A therapist steers a wheeled training frame by two handles at its console, and two people lift it by them over sills. Each handle has to take 300 N in any direction at its free end.

Datum: the centre of a flat steel seat, 25 × 39 mm, with the handle's axis square to it. The handle rises from there and turns inboard. A bought foam grip for 22 mm tube, 32 mm outside, 220 mm long and closed at one end by 4 mm of foam, goes over the bend and the inboard run.

An emergency stop button sits 67 mm inboard of the seat's centre. Its middle lies 58 mm from the seat, measured along the handle's axis, and it is pressed nearly square to that axis. A palm must get to it beside the grip, so leave at least 65 mm between the button's middle and the grip. The inboard reach may be up to 220 mm, to keep the screen in view. 400 a year.

The stop button sets the height. Its 58 mm, 65 mm for the palm and half the 32 mm grip add up to 139 mm. I put the bar's middle line at 150 mm, which leaves 76 mm between the button's middle and the foam on the inboard run. The grip's other end is nearer. It comes 5 mm down the upright from the bend, to 100 mm from the seat, so it lies 42 mm further along the axis than the button's middle and 51 mm to its side. That is √(42² + 51²) = 66 mm, just over the 65.

The handle is one length of 22 × 1.5 mm S235 tube with one bend, welded to its seat and powder coated. The 22 mm diameter fits the grip.

- The bar reaches 185 mm inboard. With a 45 mm bend radius, bend and straight run give about 211 mm for the foam, which covers the open end as well.
- The wide bend lets the foam slide round it, and the hand can hold there too.

The worst load is 300 N at the free end, in the handle's plane and square to the line from there to the weld. That line is √(150² + 185²) = 238 mm long, so the weld sees 71 N m. Over 464 mm³ that is 154 MPa, against a yield of 235.

The part in build123d (millimetres):

```python
"""Push handle."""

from math import radians, sin, tan
from build123d import *

HANDLE_TUBE = (22, 1.5)
PUSH_REACH = 150
PUSH_IN = 185
PUSH_R = 45


def rounded_line(points, radii, closed=False):
    """A line through the points, each corner rounded by its radius."""
    points, runs, edges = [Vector(p) for p in points], [], []
    for i, (p, r) in enumerate(zip(points, radii)):
        if not r:
            runs.append((p, None, p))
            continue
        back, on = (points[i - 1] - p).normalized(), (points[(i + 1) % len(points)] - p).normalized()
        half = radians(back.get_angle(on)) / 2
        runs.append((p + back * (r / tan(half)), p + (back + on).normalized() * (r / sin(half) - r), p + on * (r / tan(half))))
    for i, (start, middle, end) in enumerate(runs):
        if middle is not None:
            edges.append(Edge.make_three_point_arc(start, middle, end))
        onward = runs[(i + 1) % len(runs)][0]
        if (closed or i < len(runs) - 1) and (onward - end).length > 1e-6:
            edges.append(Edge.make_line(end, onward))
    return Wire(edges)


def outline(*corners):
    """A face inside corners (u, v) or (u, v, radius)."""
    return Face(rounded_line([c[:2] for c in corners], [c[2] if len(c) > 2 else 0 for c in corners], closed=True))


def oblong(u0, u1, v0, v1, r=0):
    return outline((u0, v0, r), (u1, v0, r), (u1, v1, r), (u0, v1, r))


def centred(width, height, r=0):
    return oblong(-width / 2, width / 2, -height / 2, height / 2, r)


def section(tube):
    if len(tube) == 2:
        return Face(Wire.make_circle(tube[0] / 2), [Wire.make_circle(tube[0] / 2 - tube[1])])
    w, h, wall, r = tube
    return Face(centred(w, h, r).outer_wire(), [centred(w - 2 * wall, h - 2 * wall, r - wall).outer_wire()])


def bent_tube(tube, points, r):
    path = rounded_line(points, [0, *[r] * (len(points) - 2), 0])
    heading = (Vector(points[1]) - Vector(points[0])).normalized()
    sweep(Plane(points[0], (1, 0, 0) if abs(heading.X) < 1e-6 else (0, 1, 0), heading) * section(tube), path)


PUSH_LINE = [(0, 0, 0), (0, 0, PUSH_REACH), (-PUSH_IN, 0, PUSH_REACH)]

with BuildPart() as piece:
    bent_tube(HANDLE_TUBE, PUSH_LINE, PUSH_R)

result = piece.part
```
